Please close off the port end of a routed foam wing. The end also carries a navigation light, and it is the first thing to touch when the aircraft drops a wing on landing.

Measure x outward from the aircraft's middle, y aft from the leading edge, z up from the flat underside. The foam ends square at x = 885, where the chord is 145 mm, the greatest thickness 19.6 mm and the trailing edge 1.5 mm. It is solid from x = 874 outward, except for a spar groove 14 mm wide at y = 52 and a lead groove 4 mm wide at y = 65. The foam can be drilled to suit you. The wing must not reach past x = 910.

The light is a 3 mm LED, 5.2 mm long with a 3.8 mm rim, fed by the lead at about z = 4.5; it should shine outward. Every gram out here slows the roll. 40 a year.

Bare foam would be scuffed away at the tip, so the cap is PA12, printed from powder. It starts with the wing's exact section and closes over 15 mm to an edge about 3 mm thick, which ends the wing at x = 900.

To save mass it is hollow from its inner face, with a floor of 1.2 mm. Material stays round the light and the two pegs, and in the thin rear edge.

The pegs are 4 mm across and 8 mm long, at y = 20 and y = 90. They stand well apart, which sets the cap's angle on the section, keep clear of both grooves, and end inside the 11 mm of solid foam. Their tips are chamfered, and the cap is glued on.

The light goes in from the inner face through a 4.2 mm bore that ends at x = 894. Its rim stops there, and the lens passes on through a 3.4 mm hole. It can't be pushed out, and its dome stays about 2 mm inside the wing's end.

CAD program (CadQuery, mm):

```python
"""Port tip cap."""

import cadquery as cq

PRINT_PLAY = 0.4
SKIN = 1.2
HALF_SPAN, ROOT_CHORD, TIP_CHORD, ROOT_THICK, TIP_THICK = 900, 186, 144, 23.5, 19.5
EDGE_T = 1.5  # trailing edges
AILERON_CHORD = 36
HINGE_THICK = 10.5
CAP_X = 885
WING_LEAD_Y = 65
LEAD_Z = 5
CAP_PEGS, CAP_PEG_D, CAP_PEG_L = [(20, 9), (90, 6.5)], 4, 8
FLAT_FROM = 0.09


def bore(at, d, depth):
    """A hole's cutter, running outboard."""
    return cq.Workplane("YZ", origin=at).circle(d / 2).extrude(depth)


def peg(at, d, length):
    """A locating peg with a chamfered tip, pointing inboard."""
    return (
        cq.Workplane("XY", origin=at)
        .polyline([(0.5, 0), (0.5, d / 2), (0.5 - length, d / 2), (-length, d / 2 - 0.4), (-length, 0)])
        .close()
        .revolve(360, (0, 0), (1, 0))
    )


def chord(x):
    return ROOT_CHORD - (ROOT_CHORD - TIP_CHORD) * abs(x) / HALF_SPAN


def thick(x):
    return ROOT_THICK - (ROOT_THICK - TIP_THICK) * abs(x) / HALF_SPAN


def curve(x, *points):
    return cq.Edge.makeBezier([cq.Vector(x, y, z) for y, z in points])


def line(x, start, end):
    return cq.Edge.makeLine(cq.Vector(x, *start), cq.Vector(x, *end))


def tip_body(c, t, span):
    """The wing's section, closing toward the tip."""
    sections, hinge = [], c - AILERON_CHORD
    for out, height, back in ((0, 1, 0), (0.27, 0.92, 0.5), (0.53, 0.73, 2), (0.8, 0.44, 4), (1, 0.16, 7)):
        x, h, rear = out * span, t * height, EDGE_T + (HINGE_THICK - EDGE_T) * (height - 0.1) / 0.9
        start = (FLAT_FROM * c + back, 0)
        sections.append(cq.Wire.assembleEdges([
            curve(x, start, (FLAT_FROM / 3 * c + back, 0), (back, 0.1 * h), (back, 0.3 * h)),
            curve(x, (back, 0.3 * h), (back, 0.63 * h), (0.11 * c + back, h), (0.3 * c, h)),
            curve(x, (0.3 * c, h), (0.48 * c, h), (hinge - 24, rear + (rear - EDGE_T) * 24 / AILERON_CHORD), (hinge, rear)),
            line(x, (hinge, rear), (c, EDGE_T)),
            line(x, (c, EDGE_T), (c, 0)),
            line(x, (c, 0), start),
        ]))
    return cq.Workplane(obj=cq.Solid.makeLoft(sections))


c, t, span, light = chord(CAP_X), thick(CAP_X), HALF_SPAN - CAP_X, (WING_LEAD_Y, LEAD_Z - 0.5)

room = tip_body(c - 26, t - 2.5 * SKIN, span - 3).translate((CAP_X - 0.5, 2.5, SKIN))
for y, z in (*CAP_PEGS, light):
    room = room.cut(
        cq.Workplane("XY", origin=(CAP_X - 1, y, 0)).box(span + 1, 6, z + 3.2, centered=(False, True, False))
    )

part = tip_body(c, t, span).translate((CAP_X, 0, 0)).cut(room)
for y, z in CAP_PEGS:
    part = part.union(peg((CAP_X, y, z), CAP_PEG_D, CAP_PEG_L))
part = part.cut(bore((CAP_X, *light), 3.8 + PRINT_PLAY, 9))  # navigation light
part = part.cut(bore((CAP_X, *light), 3 + PRINT_PLAY, 20))

result = part
```
